A light barrier tells a powered slide where its home is. It needs a carrier that lets a fitter move the barrier up and down and lock it, without extra fixing points.

Available are two M3 screws of the drive motor, one above the other, 31 mm apart, on a flat plate. Take the lower one as datum; the plate ends 5.5 mm below it. The barrier's beam should lie 36 mm below it and be adjustable upward by 25 mm and downward by 5. The barrier has two M2 threads, 4.6 mm apart in the upright, centred on the beam, and weighs 2 g.

The slide's front face passes 5 mm behind the line of the screws. At the top of the stroke its upper edge stands 2.2 mm above the beam's normal height, and the flag fixed to it, which the barrier senses, reaches 3.65 mm above that height. Clean, indoors, no load but the cable's. 400 a year.

Both motor screws can stay where they are if the strip has one long slot. It is 70 mm long and 3.5 wide, and lets the strip move 26 mm up, where the head of the barrier's upper M2 screw meets the plate's lower edge, and 6 down. Two screws in one slot also keep it upright. But the fitter must not set the barrier more than 3 mm up: the slide's flag rises only 3.65 mm above the beam's normal height, and a barrier above that never sees it, so the slide finds no home.

The barrier weighs 2 g, so 1.5 mm steel is stiff enough. The strip is 10 mm wide and 89 long, laser-cut flat and blackened.

Full width would bring its rear edge exactly to the slide's face. At the lower end I take 1.5 mm off that edge, up to 8.5 mm above the beam; from 11 mm the strip has its full width. The slide's edge rises 2.2 mm above the beam's normal height. With the barrier set 5 mm down, that is 7.2 mm above the beam, so the slide still passes with 1.5 mm of air. A cut up to 3.5 mm, with full width from 6 mm, is enough only near the normal setting: at 5 mm down, the full width begins 1.2 mm below the slide's upper edge, and the slide catches on the strip. Beside the slot, the longer cut leaves 1.75 mm of steel.

Two 2.4 mm holes hold the barrier. Two small 1.6 mm holes remain free at the top.

CAD program (CadQuery, mm):

```python
"""Sensor strip. Its slot rides on the motor's two front screws and sets the home position; origin at the sensor."""

import cadquery as cq

CLEAR = {2: 2.4, 3: 3.4, 4: 4.5, 5: 5.5, 6: 6.4, 8: 8.5}
SHEET = 1.5
STRIP_W = 10
STRIP_Z = (195.5, 284.5)
STRIP_SLOT = (205.5, 275.5)
STRIP_SPARES = [(-2.2, 282), (2.2, 282)]
SENSOR_Z = 200.5
SENSOR_SCREWS = [(0, -2.3), (0, 2.3)]


def side(y):
    """A plane for sketches in x and z, which extrudes toward the viewer."""
    return cq.Workplane("XZ", origin=(0, y, 0))


half, waist, (low, top) = STRIP_W / 2, 1.5 - STRIP_W / 2, [z - SENSOR_Z for z in STRIP_Z]
strip = (
    side(SHEET)
    .polyline([(waist, low), (half, low), (half, top), (-half, top), (-half, 11), (waist, 8.5)])
    .close()
    .extrude(SHEET)
    .edges("|Y and (<Z or >Z)")
    .fillet(1.5)
    .copyWorkplane(side(SHEET))
    .pushPoints([(0, sum(STRIP_SLOT) / 2 - SENSOR_Z)])
    .slot2D(STRIP_SLOT[1] - STRIP_SLOT[0], CLEAR[3] + 0.1, 90)
    .cutBlind(SHEET)
    .pushPoints(SENSOR_SCREWS)
    .circle(CLEAR[2] / 2)
    .cutBlind(SHEET)
    .pushPoints([(x, z - SENSOR_Z) for x, z in STRIP_SPARES])
    .circle(1.6 / 2)
    .cutBlind(SHEET)
)

result = strip
```
